Behind a servo motor's rear bracket sits an encoder that this cover must keep dry in coolant splash, at up to about 90 °C inside, while carrying the encoder's connector. From the shaft's axis and the bracket's rear face, a spigot 49.7 mm across and 4 mm long enters, with a 1.5 mm O-ring on a 47.6 mm groove floor; the circuit board is 44 mm across, the wire loop reaches 22.4 mm back, and M3 threads wait on a 62 mm circle at 31.5° and every 90°, with tie-screw heads of 5.6 mm at 58.5°. The connector seals on a flat face 27.6 mm above the axis, centred at x 6, z 15.7 mm, with 2 mm thread-forming screws reaching 5.7 mm down at (16.2, 8.7) and (−4.2, 22.7); 60,000 a year are needed, from a mould with at most one side slide.

Glass-filled PBT stands the heat and oil and takes thread-forming screws, and moulding gives drum, ears and connector tower in one shot. The mould parts at the open mouth. Everything on the tower, its opening and screw pilots, points up, so the one permitted slide forms it.

The drum is 54 mm across and 25 mm long with 2 mm walls, which leaves 0.6 mm behind the wire loop. Its 0.7° of draft lets it off the core. A cone at the mouth leads the O-ring in, and the ring is then squeezed by about a fifth.

Four ears, 4 mm thick, reach out to the M3 threads between the tie screws. The tower is 25 × 18.6 mm at its foot. Its opening leaves a boss in each corner, two of them with 1.6 mm pilots 6.4 mm deep, so the screws don't bottom. A third hole only cores out a thick corner that would otherwise sink.

The part in CadQuery (millimetres):

```python
"""Encoder cover."""

import math
import cadquery as cq

RECESS = 10.5  # each ear runs this far in from its screw, before the room inside is cut
BLEND_R = 0.4  # inside corners of mouldings
DRAFT = 1
LEAD_IN = 0.4
COVER_L = 25
SCREW_PCD = 62
COVER_ANGLE = 31.5
M3_CLEAR = 3.4
COVER_MOUTH = 1
COVER_D = 54
COVER_WALL = 2
COVER_DRAFT = 0.7
COVER_EDGE_R = 1
EAR_T = 4
EAR_HALF = 3.2
TOWER_X = 6
TOWER_W, TOWER_L = 25, 18.6
TOWER_TOP = 27.6
TOWER_AT = COVER_L - TOWER_L / 2
TOWER_H = 11
TOWER_BOSS, TOWER_BOSS_R, TOWER_PILOT, PILOT_WALL, PILOT_BOSS_H = 5.8, 3, 6.4, 1.4, 5.8
SLIDE_DRAFT = 0.6
M2_DRILL = 1.6
SIGNAL_SCREW = (10.2, 7)


def polar(radius, angle):
    return radius * math.cos(math.radians(angle)), radius * math.sin(math.radians(angle))


def diagonal(corner, hand):
    return [(corner[0], hand * corner[1]), (-corner[0], -hand * corner[1])]


SIGNAL_SCREWS, SIGNAL_INSERTS = diagonal(SIGNAL_SCREW, 1), diagonal(SIGNAL_SCREW, -1)


def slope(length, angle):
    return length * math.tan(math.radians(angle))


def round_feature(*corners):
    """A round feature, from the corners of its section given as diameter and z."""
    section = cq.Workplane("XZ").polyline([(d / 2, z) for d, z in corners]).close()
    return section.revolve(360, (0, 0, 0), (0, 1, 0))


def rounded_rect(width, height, radius):
    return cq.Sketch().rect(width, height).vertices().fillet(radius)


def top_plane(x, z, height):
    """The seat of a connector: its z points up, its y to the front."""
    return cq.Plane(origin=(x, height, z), xDir=(1, 0, 0), normal=(0, 1, 0))


def cover_drum(wall=0):
    """The cover's round body, or with a wall the room inside it."""
    d, length = COVER_D - 2 * wall, COVER_L - wall
    drum = round_feature((0, 0), (d, 0), (d - 2 * slope(length, COVER_DRAFT), length), (0, length))
    return drum.faces(">Z").edges().fillet(COVER_EDGE_R)


def tower_opening(inset=0):
    """The way through the cover's tower, which leaves a boss in each corner."""
    boss = TOWER_BOSS + inset
    reach_x, reach_y = TOWER_W / 2 - boss + 0.1, TOWER_L / 2 - boss + 0.1
    return (
        cq.Sketch()
        .rect(TOWER_W - 2 * COVER_WALL - 2 * inset, TOWER_L - 2 * COVER_WALL - LEAD_IN - 2 * inset)
        .rarray(TOWER_W, TOWER_L, 2, 2)
        .rect(2 * boss, 2 * boss, mode="s")
        .reset()
        .vertices(cq.selectors.BoxSelector((-reach_x, -reach_y, -1), (reach_x, reach_y, 1)))
        .fillet(TOWER_BOSS_R + inset)
    )


top = top_plane(TOWER_X, TOWER_AT, TOWER_TOP)
x, y = polar(SCREW_PCD / 2, COVER_ANGLE)
mouth = COVER_D - 2 * COVER_WALL

ear = (
    cq.Workplane("XY", origin=(x + EAR_HALF - (RECESS + EAR_HALF) / 2, y, 0))
    .placeSketch(rounded_rect(RECESS + EAR_HALF, 2 * EAR_HALF, 1.5))
    .extrude(EAR_T, taper=DRAFT)
)
cover = cover_drum()
for i in range(4):
    cover = cover.union(ear.rotate((0, 0, 0), (0, 0, 1), 90 * i))

# Blend the ears into the drum
cover = (
    cover.edges()
    .filter(
        lambda e: EAR_T / 4 < e.Center().z < EAR_T + 0.01
        and math.hypot(e.Center().x, e.Center().y) < COVER_D / 2
    )
    .fillet(BLEND_R)
)

tower = (
    cq.Workplane(top)
    .workplane(offset=-TOWER_H)
    .placeSketch(rounded_rect(TOWER_W, TOWER_L - 0.02, COVER_EDGE_R))
    .extrude(TOWER_H, taper=SLIDE_DRAFT)
)
cover = cover.union(tower)

# Room for the encoder, lead-in for the O-ring, way for the harness, two blind pilots, the rear one in a boss, and a third hole that cores a thick corner
cover = cover.cut(cover_drum(COVER_WALL))
cover = cover.cut(
    round_feature((0, 0), (mouth + COVER_MOUTH, 0), (mouth - COVER_MOUTH, 2 * COVER_MOUTH), (0, 2 * COVER_MOUTH))
)

pilot_boss = (
    cq.Workplane(
        "XY",
        origin=(
            TOWER_X - SIGNAL_SCREW[0],
            TOWER_TOP - TOWER_PILOT - PILOT_WALL + PILOT_BOSS_H / 2,
            COVER_L - COVER_WALL + LEAD_IN,
        ),
    )
    .placeSketch(rounded_rect(M2_DRILL + 2 * PILOT_WALL, PILOT_BOSS_H, BLEND_R))
    .extrude(-M2_DRILL - PILOT_WALL, taper=DRAFT)
)
cover = cover.union(pilot_boss)

harness_way = (
    cq.Workplane(top)
    .placeSketch(
        tower_opening(),
        tower_opening(slope(TOWER_H, SLIDE_DRAFT)).moved(cq.Location(cq.Vector(0, 0, -TOWER_H))),
    )
    .loft(ruled=True)
)
cover = cover.cut(harness_way)

pilots = (
    cq.Workplane(top)
    .pushPoints([*SIGNAL_SCREWS, SIGNAL_INSERTS[0]])
    .circle(M2_DRILL / 2)
    .extrude(-TOWER_PILOT, taper=SLIDE_DRAFT)
)
cover = cover.cut(pilots)

screw_holes = (
    cq.Workplane("XY")
    .polarArray(SCREW_PCD / 2, COVER_ANGLE, 360, 4)
    .circle(M3_CLEAR / 2)
    .extrude(EAR_T, taper=SLIDE_DRAFT)
)
cover = cover.cut(screw_holes)

result = cover
```
